Background: the lid of a low cardboard freezer box needs a flat top panel, 100,000 a year.

Requirements:
- The panel lies on the rim of a square base, which is 125.4 mm clear inside.
- The finished lid is 133 x 133 mm. Within that, coverings take 0.2 mm at the front and 0.3 mm at each side. A thin hinge folds round the rear edge and needs up to 0.5 mm.
- Three skirts are glued under the front and side edges.
- Boxes are stacked squarely, wall over wall, with 30 N on the lowest lid. About 1.3 N of that, the tubes and cell grid in the next box, bears on the middle of the panel.
- Tube caps stand 1.6 mm below the panel and must not be touched.
- The panel should add no more than 20 g.

Most of the stack passes straight down through the rim, so the panel only has to stay flat under about 1.3 N in its middle. White-lined chipboard of 1.2 mm does that. With a stiffness of 3,000 MPa, the sag over a 125 mm span is about 0.17 mm, against 1.6 mm to the nearest cap.

The size follows from the coverings: 133 - 0.2 - 0.5 = 132.3 mm front to rear, and 133 - 0.6 = 132.4 mm across. The volume is 21 cm³, or about 15 g at 0.7 g/cm³.

It is die-cut as a plain rectangle. The skirts are separate pieces glued beneath, so the panel has no folds, and its square edges back the covering right out to the corners.

The model, in CadQuery:

```python
"""Lid board."""

import cadquery as cq

SIZE = 133  # cryobox footprint, for rack bays of 135 to 140
BOARD = 1.2  # white-lined chipboard
PAPER = 0.1  # wraps and stay tape
HINGE_ROOM = 0.5  # behind the lid's board
LID_FRONT = SIZE / 2 - 2 * PAPER  # board, under stay and wrap
LID_SIDE = SIZE / 2 - 3 * PAPER  # board, under stay, ear and wrap
LID_REAR = SIZE / 2 - HINGE_ROOM
length = LID_REAR + LID_FRONT
width = 2 * LID_SIDE

result = cq.Workplane("XY").box(length, width, BOARD, centered=(False, True, False))
```
